This is the ballast of a desk lamp's foot, and the cover, post and bottom plate fasten to it. It must weigh at least 1.2 kg. Datum: centre of its underside, x to the rear.

- Cover: 150.6 mm inside, ceiling at 17, inner corner radius 10.3.
- Lamp post at x = 32: M8 × 1 stud with flats 6.6 apart, facing ±y, from above, ending at height 6.7. Nut and 15 mm washer take 4.8. The post must not turn.
- Dimmer box: 63.1 × 47.1, full height, centred at x = −27, wires leaving rearward.
- Cord: 6.2 mm, entering at the rear at height 6.7 through a 12.7 mm grommet. Its clamp, 20 × 7 × 8, takes two M3 screws at x = 55, y = ±6.5.
- Earth screw: M3 at x = 13, on bare metal.
- Four splices, 7.5 × 16, near x = 23.
- Bottom plate: three M3 screws at radius 54, at 40, 120 and 270 degrees, in dimples 11 across and 1.5 high.

20,000 a year, indoors.

Only 17 mm of height is free and the electrics take much of it, so the material must be dense and easily shaped. Sand-cast iron gives about 190 cm³ × 7.2 = 1.37 kg. The rim is 146 mm across and curves in to 127 at the top, following the cover's corner.

The mould parts at height 11, the roof of the wire channel, with 2 degrees of draft each way. The dimmer pocket goes right through, 65 × 49 at its narrowest. A 26 mm channel runs from it to the rear, widened to 62 for the splices, and a notch above it clears the grommet. The channel's roof is 6 mm thick and takes the clamp threads.

One milled seat serves post nut and earth screw, leaving 4.5 mm of iron; paint is masked there. A broached 8.2 × 6.7 hole keys the post's flats. Round seats of 14 mm, 1.5 deep, clear the plate's dimples. The underside is faced and the top stays as cast.

The model, in FreeCAD:

```python
"""Weight."""

from math import atan2, cos, radians, sin, tan
import FreeCAD as App
import Part
from FreeCAD import Vector

STUD_HOLE = 8.2
KEYHOLE_W, KEYHOLE_R = 6.7, 1.8  # the hole's width, 0.1 more than across the post's flats, and its corner radius
BASE_D = 152
BASE_H = 20
COVER_T = 0.7
FELT_T = 1.5
PLATE_T = 0.8
DIMPLE_H = 1.5
PLATE_SCREW_R = 54
WEIGHT_D, WEIGHT_TOP_D, DRAFT, ROOF_T, STOCK = 146, 127, 2, 6, 2  # its rim follows the cover's shoulder
CHANNEL_W, SEAT_W, CORD_NOTCH_X, CORD_NOTCH_W, EARTH_X = 26, 22, 70, 16, 13
BAY_X, BAY_L, BAY_W, SEAT_ROOF_T = 23, 22, 62, 4.5  # room for the splices; iron left over the post nut
CLAMP_X = 55
CLAMP_SCREW_Y = 6.5
WEIGHT_Z = FELT_T + PLATE_T
WEIGHT_H = BASE_H - COVER_T - WEIGHT_Z
CHANNEL_H = WEIGHT_H - ROOF_T
SEAT_H = WEIGHT_H - SEAT_ROOF_T
SPOT_D, TAP_DEPTH = 14, 8.5  # seats and threads for the plate screws
POST_X = 32
BOARD_X = -27
BOARD_L = 58
BOARD_W = 42
CUP_L = BOARD_L + 4.5
CUP_W = BOARD_W + 4.5
CUP_R = 5
UP = Vector(0, 0, 1)


def polar(r, angle):
    return r * cos(radians(angle)), r * sin(radians(angle))


PLATE_SCREWS = [polar(PLATE_SCREW_R, a) for a in (40, 120, 270)]
ROOF_TAPS = [(EARTH_X, 0), (CLAMP_X, -CLAMP_SCREW_Y), (CLAMP_X, CLAMP_SCREW_Y)]


def joined(arcs):
    """A closed wire of the arcs and straight lines between them."""
    edges = []
    for arc, following in zip(arcs, arcs[1:] + arcs[:1]):
        start = arc.valueAt(arc.LastParameter)
        end = following.valueAt(following.FirstParameter)
        edges += [arc, Part.makeLine(start, end)]
    return Part.Wire(edges)


def rounded_rect(length, width, radius, x, z):
    a, b = length / 2 - radius, width / 2 - radius
    corners = [(a, b, 0), (-a, b, 90), (-a, -b, 180), (a, -b, 270)]
    return joined(
        [Part.makeCircle(radius, Vector(x + i, j, z), UP, angle, angle + 90) for i, j, angle in corners]
    )


def slot(length, width, x, z):
    a = (length - width) / 2
    return joined(
        [
            Part.makeCircle(width / 2, Vector(x + a, 0, z), UP, -90, 90),
            Part.makeCircle(width / 2, Vector(x - a, 0, z), UP, 90, 270),
        ]
    )


def drafted(length, width, radius, x, height):
    """A rounded block that widens away from the parting plane, up or down."""
    spread = abs(height) * tan(radians(DRAFT))
    return Part.makeLoft(
        [
            rounded_rect(length, width, radius, x, CHANNEL_H),
            rounded_rect(length + 2 * spread, width + 2 * spread, radius + spread, x, CHANNEL_H + height),
        ],
        True,
        True,
    )


def drilled(d, depth):
    """What a 118 degree drill takes out above z = 0."""
    return Part.makeCylinder(d / 2, depth).fuse(Part.makeCone(d / 2, 0, 0.3 * d, Vector(0, 0, depth)))


def hollow(x, length, width):
    """A pocket cast in the weight's underside."""
    pocket = drafted(length, width, 4, x, -CHANNEL_H - STOCK)
    roof_edges = [e for e in pocket.Edges if e.BoundBox.ZMin > CHANNEL_H - 0.1]
    return pocket.makeFillet(2, roof_edges)


def weight_casting():
    """The weight as cast, with stock below. It is parted at the roof of its wire channel and has draft both ways from there."""
    r, lean = WEIGHT_D / 2, tan(radians(DRAFT))
    top, rim = Vector(WEIGHT_TOP_D / 2, 0, WEIGHT_H), Vector(r, 0, CHANNEL_H)
    # the shoulder's arc leaves the flat top at a tangent
    run = rim.x - top.x
    shoulder_r = (run**2 + ROOF_T**2) / (2 * ROOF_T)
    half = atan2(ROOF_T, run)
    middle = top + Vector(shoulder_r * sin(half), 0, -shoulder_r * (1 - cos(half)))
    below = Vector(r - (CHANNEL_H + STOCK) * lean, 0, -STOCK)
    profile = Part.Wire(
        [
            Part.makeLine(Vector(0, 0, WEIGHT_H), top),
            Part.Arc(top, middle, rim).toShape(),
            Part.makeLine(rim, below),
            Part.makeLine(below, Vector(0, 0, -STOCK)),
            Part.makeLine(Vector(0, 0, -STOCK), Vector(0, 0, WEIGHT_H)),
        ]
    )
    casting = Part.Face(profile).revolve(Vector(0, 0, 0), UP, 360)
    dimmer_pocket = [
        drafted(CUP_L + 2.5, CUP_W + 2.5, CUP_R + 1, BOARD_X, height) for height in (WEIGHT_H, -WEIGHT_H)
    ]
    notch_l = 2 * (BASE_D / 2 - CORD_NOTCH_X) + CORD_NOTCH_W
    spread = WEIGHT_H * lean
    cord_notch = Part.makeLoft(  # room for the grommet
        [
            slot(notch_l, CORD_NOTCH_W, BASE_D / 2, CHANNEL_H),
            slot(notch_l + 2 * spread, CORD_NOTCH_W + 2 * spread, BASE_D / 2, CHANNEL_H + WEIGHT_H),
        ],
        True,
        True,
    )
    casting = casting.cut(hollow(POST_X, BASE_D * 0.7, CHANNEL_W))
    casting = casting.cut(hollow(BAY_X, BAY_L, BAY_W))
    for half_pocket in dimmer_pocket:
        casting = casting.cut(half_pocket)
    return casting.cut(cord_notch)


stock = Part.makeCylinder(BASE_D, 2 * STOCK, Vector(0, 0, -2 * STOCK))
# one bare seat for earth tags and post nut
seat = Part.Face(slot(POST_X - EARTH_X + SEAT_W, SEAT_W, (EARTH_X + POST_X) / 2, 0)).extrude(UP * SEAT_H)
keyhole = Part.Face(rounded_rect(STUD_HOLE, KEYHOLE_W, KEYHOLE_R, POST_X, 0)).extrude(UP * WEIGHT_H)

weight = weight_casting().cut(stock).cut(seat).cut(keyhole)
for x, y in ROOF_TAPS:
    weight = weight.cut(Part.makeCylinder(1.5, WEIGHT_H, Vector(x, y, 0)))  # M3

plate_tap = Part.makeCylinder(SPOT_D / 2, DIMPLE_H).multiFuse(
    [
        Part.makeCylinder(1.5, DIMPLE_H + TAP_DEPTH),  # M3
        drilled(2.5, DIMPLE_H + TAP_DEPTH + 1.5),
    ]
).removeSplitter()
for x, y in PLATE_SCREWS:
    weight = weight.cut(plate_tap.translated(Vector(x, y, 0)))

result = weight.removeSplitter()
Part.show(result)
```
